- Purpose: house and guide one sliding bearing of a chip conveyor's head shaft, outside the casing, so that belt wear is taken up from outside.
- Datum: the side plate's outer face, and the shaft's axis at its normal setting.
- The bearing's middle is 19.5 out from the plate. Its inner ring reaches 39.3 out and the shaft 38.5.
- The bearing housing is 89 high, with grooves 76 apart that run on two 10 x 10 bars. These need 0.5 of play above and below.
- Travel: 25 toward the head, 20 toward the tail. The bearing goes in from the head end, which a cap closes 158 ahead of the axis.
- An M12 bolt on the bearing's centreline pushes it. The bolt's threaded lug ends 173 behind the axis, and its thread needs oil from above.
- Load: 3,900 N of belt pull on one chain puts 3,600 N on the lug, toward the tail.
- Coolant and fine chips get in.
- 200 a year.

The box must hold two guide bars parallel and carry the bolt's 3,600 N into the side plate. I fold it as a channel from 3 mm S235, with its open side against the plate. Both long edges are welded there, so the plate makes the fourth wall.

- **Height.** The bars' inner faces must be 76 + 2 x 0.5 = 77 apart. With two 10 mm bars the inside is 97 high, and the outside 103.
- **Depth.** It stands 43.5 out, or 40.5 inside. That clears the bearing's inner ring by 1.2 and the shaft's end by 2.
- **Length.** At 158 + 173 = 331 it reaches from the cap to the lug's outer face. Both ends are open: the bearing slides in at the head end, and the lug is welded into the other.
- **Oil hole.** An 8 mm hole in the top, 149 behind the axis, lies between the bars and the lug, to let oil reach the bolt's thread. Its middle is 19.5 out from the plate, straight above the bolt's. At 12 out, oil dropped through the middle would fall 1.5 beside the thread.

The part in FreeCAD (millimetres):

```python
"""Near take-up box.

x = 0 is its head end, 158 ahead of the shaft's axis, and x runs toward the tail.
y = 0 is the side plate's outer face, and the box stands out toward -y. z = 0 is the height of the shaft's axis.
"""

import FreeCAD as App
import Part
from FreeCAD import Vector

PLATE = 3
SHEET = 2
WIDTH = 597
SIDE_Y = WIDTH / 2 - SHEET  # outer face of a side plate
BOX_L = 331
BOX_H = 103
BOX_Y = 340
BOX_OUT = BOX_Y - SIDE_Y
OIL_HOLE, OIL_HOLE_X, OIL_HOLE_Y = 8, BOX_L - 24, 19.5  # in the top of the box, over the bolt's middle


def rounded_block(depth, height, r):
    """Block from y = -depth to y = 0, with its two long edges at -depth rounded to r."""
    block = Part.makeBox(BOX_L, depth, height, Vector(0, -depth, -height / 2))
    edges = [e for e in block.Edges
             if abs(e.CenterOfMass.x - BOX_L / 2) < 0.01 and e.CenterOfMass.y < -depth / 2]
    return block.makeFillet(r, edges)


# the inside radius of the bends is the plate's thickness
outside = rounded_block(BOX_OUT, BOX_H, 2 * PLATE)
inside = rounded_block(BOX_OUT - PLATE, BOX_H - 2 * PLATE, PLATE)
box = outside.cut(inside)

oil_hole = Part.makeCylinder(OIL_HOLE / 2, PLATE, Vector(OIL_HOLE_X, -OIL_HOLE_Y, BOX_H / 2 - PLATE))
box = box.cut(oil_hole)

result = box
Part.show(result)
```
